- Lower cover of a carriage that slides up and down a column and holds two robot arms. An upper cover meets it at the carriage's mid-height.
- Datum: mid-height z = 0, column centre line y = 0, lift screw x = 0; the front is negative x. Sizes in mm.
- Inside: a round-ended beam, 478 × 122, centred at y = -24, from x = -111 to -89; brackets out to y = ±148, 50 below mid-height, back to x = 43; beside each bracket an arm's cable, 6 thick, which bows out to y = ±169 at mid-height.
- In front: a face plate, 502 × 146 with round ends, its back at x = -111.
- It hangs on a 150 long bar behind the beam, x = -89 to -75, shaped to its inside.
- The column is 260 wide, its front at x = -33 with R45 corners, and slides past without touching.
- Room below: 100.
- Knocks, disinfectant, splashes. 100 a year.

This is a large, light skin with one good side, so I thermoform it from ABS with a 3 mm wall. The form has 3° of draft and rounded edges throughout, which also wipe clean.

At the front it follows the face plate, about 498 mm wide and 71 mm deep, and stays open there because the plate closes it. Behind the beam it draws in to about 352 mm, enough to pass outside the brackets at ±148 and, with 4 mm to spare, the cables at ±169. Its rear ends are closed.

A notch for the column is routed after forming. It keeps 2.5 mm from the column's front and sides, with R47.5 corners concentric with the column's, so the gap looks even and nothing rubs. The notch is open to the rear, which lets the shell go on from the front with the column standing.

The upper edge stops 0.25 mm short of mid-height; with the same on the upper cover, the seam is 0.5 mm. There are no screw holes in the skin, since the bar inside carries it.

The model, in CadQuery:

```python
"""Lower shell."""

import math
import cadquery as cq

COLUMN_FRONT = -33
COLUMN_HALF = 130
COLUMN_CORNER_R = 45
FACE_HIGH = 146
SHELL_WALL, SHELL_DRAFT, SHELL_FRONT, SHELL_GAP, SHELL_SEAM = 3, 3, -111, 2.5, 0.5
SHELL_ROWS = [(-118, -273, 225, 71, 70, 70), (-102, -273, 225, 71, 70, 70), (-88, -272, 223, 69, 66, 66), (-78, -268, 216, 68, 60, 58), (-72, -245, 202, 67, 46, 44),
              (-62, -200, 185, 65, 26, 26), (-56, -178, 177, 64, 18, 18), (-42, -176, 176, 63, 16, 16), (-10, -176, 176, 62, 16, 16), (25, -176, 176, 61, 16, 16), (42, -176, 176, 61, 16, 16),
              (54, -176, 176, 61, 16, 16), (63, -171, 171, 56, 14, 14), (63, -160, 160, 45, 9, 9)]


def sin(angle):
    return math.sin(math.radians(angle))


def cos(angle):
    return math.cos(math.radians(angle))


def blend(rows, count):
    """Sections along the cubic B-spline whose control sections are rows."""
    spans = len(rows) - 3
    knots = [0] * 3 + list(range(spans + 1)) + [spans] * 3

    def section(t):
        k = min(int(t), spans - 1)
        near = list(rows[k:k + 4])
        for level in (1, 2, 3):
            for j in range(3, level - 1, -1):
                share = (t - knots[j + k]) / (knots[j + k + 4 - level] - knots[j + k])
                near[j] = [u + (v - u) * share for u, v in zip(near[j - 1], near[j])]
        return near[3]

    return [section(spans * i / (count - 1)) for i in range(count)]


def evenly(sections, count):
    """So many of a fine row of sections, equally far apart: a loft through uneven sections bulges."""
    run = [0]
    for p, q in zip(sections, sections[1:]):
        run.append(run[-1] + math.dist(p[:4], q[:4]))
    targets = [run[-1] * i / (count - 1) for i in range(count)]
    return [sections[min(sum(r < target for r in run), len(run) - 1)] for target in targets]


def neighbours(items, k):
    return items[max(k - 1, 0)], items[min(k + 1, len(items) - 1)]


def shell_section(x, near, far, high, near_r, far_r):
    """Points across a carriage shell, from below its seam on the near side over the top to the far side."""
    points = []
    for side, y, r in ((-1, near, near_r), (1, far, far_r)):
        flank = [(y, z) for z in (-12, (high - r - 12) / 2)]
        edge = [(y - side * r * (1 - cos(angle)), high - r + r * sin(angle)) for angle in range(0, 91, 15)]
        top = [(edge[-1][0] * share, high) for share in (0.9, 0.7, 0.25)]
        points += [cq.Vector(x - v * sin(SHELL_DRAFT), u - side * v * sin(SHELL_DRAFT), v) for u, v in flank + edge + top][::-side]
    return points


def shell_body(wall=0):
    """The outside of the upper carriage shell, seam at z = 0; with a wall, the room inside it."""
    grid, sections = [shell_section(*row) for row in evenly(blend(SHELL_ROWS, 2000), 44)], []
    steps = [(b - a).Length ** 0.5 for a, b in zip(grid[-9], grid[-9][1:])]
    end = cq.Vector(1, 0, sin(SHELL_DRAFT)).normalized()
    for k, points in enumerate(grid):
        before, after = neighbours(grid, k)
        along = [end] * len(points) if k == 0 else [q - p for p, q in zip(before, after)]
        normals = [end if k == len(grid) - 1 else way.cross(neighbours(points, i)[1] - neighbours(points, i)[0]).normalized() for i, way in enumerate(along)]
        points = [p - normal * wall for p, normal in zip(points, normals)]
        spline = cq.Edge.makeSpline(points, parameters=[sum(steps[:i]) for i in range(len(points))])
        sections.append(cq.Wire.assembleEdges([spline, cq.Edge.makeLine(points[-1], points[0])]))
    return cq.Workplane(obj=cq.Solid.makeLoft(sections))


def column_notch():
    half = COLUMN_HALF + SHELL_GAP
    return (
        cq.Workplane("XY", origin=(COLUMN_FRONT - SHELL_GAP + half, 0, 0))
        .box(2 * half, 2 * half, FACE_HIGH, centered=(True, True, False))
        .edges("|Z")
        .fillet(COLUMN_CORNER_R + SHELL_GAP)
    )


kept = (
    cq.Workplane("XY", origin=(SHELL_FRONT + SHELL_SEAM / 2, 0, SHELL_SEAM / 2))
    .box(200, 600, 100, centered=(False, True, False))
)

result = (
    shell_body()
    .intersect(kept)
    .cut(shell_body(SHELL_WALL))
    .cut(column_notch())
    .mirror("XY")
)
```
